This part hangs a robot's lift screw from the column's top plate, through a 44.4 mm hole in which it must be free to find its centre before a motor mount with a 54 mm recess, 4.8 mm deep, clamps it down. Measured down from the plate's upper face, it holds a bearing pair 28 mm across from 30 to 46 mm, with a 21 mm locknut on top of it and a 30 mm coupling from 21 mm upward, whose clamp screw, 17 mm down and 10.5 mm beside the axis, must be reached from the side. A retaining ring with a 2 mm spigot and four M3 screws on a 36 mm circle closes the lower end; the pair may be 0.5 mm under its nominal width, the thrust is 460 N either way, and 1,000 are needed a year.

All its working surfaces are round about one axis, so it is turned from 6061 in two chuckings.

The body is 43.96 mm across and has 0.44 mm of play in the plate, enough for it to find its centre. The flange is 5 mm thick and stands 0.2 mm proud of the mount's recess, so the mount grips it.

The bearings go in from below against a 3 mm lip with a 24 mm bore, which lets the locknut pass. Upward thrust shears the lip with only 460 / (π x 28 x 3) = 1.7 MPa. Downward thrust goes to the ring's four screws, 115 N each. The lower face ends 0.7 mm short of the ring, so the ring clamps even a narrow pair.

Above the lip the bore opens to 34 mm for the coupling. The 5 mm key hole starts on a milled flat, because a drill would wander on the curved side.

The model, in OpenSCAD:

```openscad
// Bearing housing, in its place in the robot: z counts up from the robot's underside, and the top plate's upper face is at z = 530.

$fn = 192;

PITCH = 0.5;  // M3
PLAY = 0.04;
TAKE_UP = 0.7;  // gap between the lower face and the retaining ring: the pair of bearings may come 0.5 under its width
LEAD_IN = 0.5;
SPINE_TOP = 520;
TOP_T = 10;
TOP = SPINE_TOP + TOP_T;
SCREW_SHOULDER = 484;
HOUSING_OD = 44;
HOUSING_FLANGE = [54, 5];
RETAINER_CIRCLE = 36;
RETAINER_SPIGOT = 2;
COUPLING_Z = 509;
CLAMP_X = 10.5;
CLAMP_Z = 4;
SPOT_FACE = [7, 5.2];  // diameter and depth of the flat that the key's hole starts on
RETAINER_TOP = SCREW_SHOULDER - RETAINER_SPIGOT;
HOUSING_FOOT = RETAINER_TOP + TAKE_UP;
eps = 0.01;

// A blind tapped hole, going up from z = 0, with the drill's tip at its end
module tapped(m, depth) {
    core = m - PITCH;
    drill_depth = depth + 3 * PITCH;
    rotate_extrude()
        polygon([
            [0, -eps], [m / 2, -eps], [m / 2, depth],
            [core / 2, depth], [core / 2, drill_depth],
            [0, drill_depth + 0.3 * core]
        ]);
}

module bearing_housing_blank() {
    r = (HOUSING_OD - PLAY) / 2;
    flange = (HOUSING_FLANGE[0] - PLAY) / 2;
    head = TOP + HOUSING_FLANGE[1];
    top = SCREW_SHOULDER + 16;  // a matched pair of 7001, back to back
    rotate_extrude()
        polygon([
            [14, HOUSING_FOOT + LEAD_IN], [14 + LEAD_IN, HOUSING_FOOT],
            [r - LEAD_IN, HOUSING_FOOT], [r, HOUSING_FOOT + LEAD_IN],
            [r, TOP], [flange, TOP],
            [flange, head - LEAD_IN], [flange - LEAD_IN, head],
            [17 + LEAD_IN, head], [17, head - LEAD_IN],
            [17, top + 3], [12, top + 3], [12, top], [14, top]
        ]);
}

difference() {
    bearing_housing_blank();

    // retainer
    for (a = [45 : 90 : 315])
        rotate([0, 0, a])
            translate([RETAINER_CIRCLE / 2, 0, HOUSING_FOOT])
                tapped(3, 7.5);

    translate([CLAMP_X, -HOUSING_OD / 2, COUPLING_Z + CLAMP_Z])
        rotate([-90, 0, 0]) {
            // spot face
            cylinder(d = SPOT_FACE[0], h = SPOT_FACE[1]);
            // key: reaches the coupling's lower clamp
            translate([0, 0, SPOT_FACE[1] - eps])
                cylinder(d = 5, h = 8 + eps);
        }
}
```
